This piece closes the rear of an inline air hammer. It carries the valve, hose inlet and hand lever, and leads 6 bar air through the valve to the hammer. Sizes in mm, from its front face and axis.
- Cylinder: seats on the front face at 60 Nm; 29.9 pilot with 26.5 × 2 O-ring at 2.75; 26 waist; male M28 × 1 from 32.5 to 44.5, with two flats 24 apart that let the air past. Its spanner flats, 30 apart, reach the seat.
- Behind it: 23 cap with air round it; cushion stops at 48.7.
- Valve, upright at 55.5: 8.94 bush, shouldered at +12, then 8; outlet at +6, supply below +0.5. Cap from below: M10 × 1, 13 flange at −14.5, 8.5 × 1.5 O-ring.
- Inlet bushing: M18 × 1, 14 long, from the rear, axis at −3.
- Lever: 3 pin at 73.5, +11.5; ears 17 apart, 8.8 ahead, 3.2 below.
- Grip: over the first 46, on 33; inner bead 3 × 0.6 at 37.
- 6,000 a year.

One piece has to hold a screwed joint, a valve bore and an inlet, all under pressure, so I make it from C45 bar: turned, then drilled and milled from five sides, and blackened.

The front is a skirt, 33 mm outside and 30 mm inside. Round the 26 mm waist this leaves a 2 mm gap for air. 60 Nm gives about 10.7 kN, or 151 MPa on the 71 mm² of the mouth that bears between the cylinder's spanner flats. The mouth opens to 30.8 mm so that the O-ring slides in uncut.

The valve bore is 9 mm from below and 8.2 mm above its shoulder, so air pushes the bush home. A 5 mm hole feeds it from the inlet, and a 4.5 mm hole leads forward at +6.

Flats 22 mm apart take a spanner for the 60 Nm. Notches beside the pin leave a lug 16.5 mm wide, 0.25 mm clear of each ear. The inlet's drilled floor passes 1 mm from the cap's thread, which I accept.

The model, in OpenSCAD:

```openscad
// Back head.

$fn = 96;

PITCH = 1;  // of all metric threads; on these hollow pieces a few turns are stronger than the wall
RELIEF_W = 2.5;  // thread reliefs
RELIEF_IN = 0.4;
EDGE = 0.4;
NEEDLE_L = 178;
TUBE_D = 33;
ANVIL_H = 6;
BOSS_H = 1;
SHANK_L = 14;
PISTON_L = 45;
STROKE = 27;
CYL_D = TUBE_D;
BAND_TO = 43;
REAR_THREAD = 28;
REAR_THREAD_L = 12;
LID_H = 2.5;
SPIGOT_L = 1.5;
CUSHION_H = 4;
CUSHION_SQUEEZE = 0.8;
RECESS_DEPTH = 1.5;
HEAD_D = 34;
HEAD_END = 304;
HEAD_EDGE = 1.5;
SKIRT_D = CYL_D;
SKIRT_BORE = 30;
ROOM_D = 25;
LEAD_D = 30.8;  // lead-in for the O-ring
LEAD_L = 1.2;
HEAD_AF = 22;
FLAT_FROM = 286.5;
FLAT_R = 8;
LUG_W = 16.5;
NOTCH_FROM = 292;
NOTCH_Z = 7;
NOTCH_R = 7.5;
PIVOT_X = 301.5;
PIVOT_Z = 11.5;
PIN_D = 3;
VALVE_X = 283.5;
BUSH_HOLE = 8.2;
VALVE_BORE = 9;
BUSH_SHOULDER = 12;  // air and spring push the bush against this shoulder
FEED_D = 5;
FEED_Z = -2.5;
OUTLET_D = 4.5;
OUTLET_Z = 6;
SPOT_D = 13.5;
SPOT_Z = -14.5;
GLAND_D = 11;
GLAND_DEPTH = 2;
PLUG_TAP_DEPTH = 9;
INLET_MOUTH_D = 18.5;
INLET_TAP_DEPTH = 13;
INLET_DRILL_DEPTH = 14.5;
INLET_Z = -3;
INLET_THREAD = 18;
INLET_NECK = 2;
PLUG_THREAD = 10;
GRIP_X = 214;
GRIP_L = 60;
BEAD_AT = 51;  // a ring at its waist lies in a groove of the head
BEAD_W = 3;
BEAD_H = 0.6;
CYL_X = NEEDLE_L + ANVIL_H + BOSS_H;
PISTON_X = CYL_X + SHANK_L;
LID_X = PISTON_X + PISTON_L + STROKE;
HEAD_X = CYL_X + BAND_TO;
CUSHION_X = LID_X + SPIGOT_L + LID_H - RECESS_DEPTH;
CYL_L = LID_X + SPIGOT_L - CYL_X;
HEAD_L = HEAD_END - HEAD_X;
SKIRT_L = GRIP_X + GRIP_L - HEAD_X;
SKIRT_THREAD_TO = CYL_L - BAND_TO;
SKIRT_THREAD_FROM = SKIRT_THREAD_TO - REAR_THREAD_L - PITCH;
ROOM_FLOOR = CUSHION_X + CUSHION_H - CUSHION_SQUEEZE - HEAD_X;
VALVE_AT = VALVE_X - HEAD_X;
PIVOT_AT = PIVOT_X - HEAD_X;
GROOVE_FROM = GRIP_X + BEAD_AT - BEAD_W / 2 - HEAD_X;
EPS = 0.01;

// A piece turned about the x axis, from the corners [x, diameter] of its outline.
module turned(corners) {
    rotate([0, 90, 0])
        rotate_extrude()
            polygon([for (c = corners) [c[1] / 2, c[0]]]);
}

// A groove or a sleeve.
module ring(start, width, inner, outer) {
    turned([[start, inner], [start + width, inner], [start + width, outer], [start, outer]]);
}

module rounded(size, r) {
    offset(r = r) offset(delta = -r) square(size);
}

module both_sides() {
    for (side = [0, 1])
        mirror([0, side, 0]) children();
}

module body() {
    turned([
        [0, 0], [0, SKIRT_D - EDGE], [EDGE / 2, SKIRT_D], [SKIRT_L, SKIRT_D], [SKIRT_L, HEAD_D],
        [HEAD_L - HEAD_EDGE, HEAD_D], [HEAD_L, HEAD_D - 2 * HEAD_EDGE], [HEAD_L, 0]
    ]);
}

module bore() {
    turned([
        [-EPS, 0], [-EPS, LEAD_D], [0, LEAD_D], [LEAD_L, SKIRT_BORE],
        [SKIRT_THREAD_FROM - PITCH, SKIRT_BORE],
        [SKIRT_THREAD_FROM, REAR_THREAD], [SKIRT_THREAD_TO, REAR_THREAD],
        [SKIRT_THREAD_TO, REAR_THREAD + RELIEF_IN],
        [SKIRT_THREAD_TO + RELIEF_W, REAR_THREAD + RELIEF_IN],
        [SKIRT_THREAD_TO + RELIEF_W, ROOM_D],
        [ROOM_FLOOR, ROOM_D], [ROOM_FLOOR, 0]
    ]);
}

// side flats with their run-out
module flat() {
    translate([FLAT_FROM - FLAT_R - HEAD_X, HEAD_AF / 2, 0])
        linear_extrude(height = 2 * HEAD_D, center = true)
            rounded([HEAD_L, HEAD_D], FLAT_R);
}

// notches for the lever's ears
module notch() {
    translate([NOTCH_FROM - HEAD_X, LUG_W / 2 + HEAD_D, NOTCH_Z])
        rotate([90, 0, 0])
            linear_extrude(height = HEAD_D)
                rounded([HEAD_L, HEAD_D], NOTCH_R);
}

module pivot() {
    translate([PIVOT_AT, 0, PIVOT_Z])
        rotate([90, 0, 0])
            cylinder(d = PIN_D, h = 2 * HEAD_D, center = true);
}

// valve bore, from below
module valve() {
    gland_r = GLAND_D / 2 + EDGE + EPS;
    translate([VALVE_AT, 0, SPOT_Z]) {
        translate([0, 0, -HEAD_D]) cylinder(d = SPOT_D, h = HEAD_D);
        translate([0, 0, -EPS]) {
            cylinder(d = BUSH_HOLE, h = HEAD_D);
            cylinder(d = VALVE_BORE, h = BUSH_SHOULDER - SPOT_Z + EPS);
            cylinder(d = GLAND_D, h = GLAND_DEPTH + EPS);
            cylinder(r1 = gland_r, r2 = 0, h = gland_r);
            cylinder(d = PLUG_THREAD, h = PLUG_TAP_DEPTH + EPS);
        }
    }
}

// A hole along x, drilled from the rear face.
module rear_hole(d, depth, z) {
    translate([HEAD_L - depth, 0, z])
        rotate([0, 90, 0])
            cylinder(d = d, h = depth + EPS);
}

// inlet, and the feed to the valve
module inlet() {
    rear_hole(INLET_THREAD - PITCH, INLET_DRILL_DEPTH, INLET_Z);
    rear_hole(INLET_MOUTH_D, INLET_NECK, INLET_Z);
    rear_hole(INLET_THREAD, INLET_TAP_DEPTH, INLET_Z);
    rear_hole(FEED_D, HEAD_L - VALVE_AT, FEED_Z);
}

module outlet() {
    translate([ROOM_FLOOR - EPS, 0, OUTLET_Z])
        rotate([0, 90, 0])
            cylinder(d = OUTLET_D, h = VALVE_AT - ROOM_FLOOR + EPS);
}

difference() {
    body();
    bore();
    ring(GROOVE_FROM, BEAD_W, SKIRT_D - 2 * BEAD_H, HEAD_D);
    both_sides() flat();
    both_sides() notch();
    pivot();
    valve();
    inlet();
    outlet();
}
```
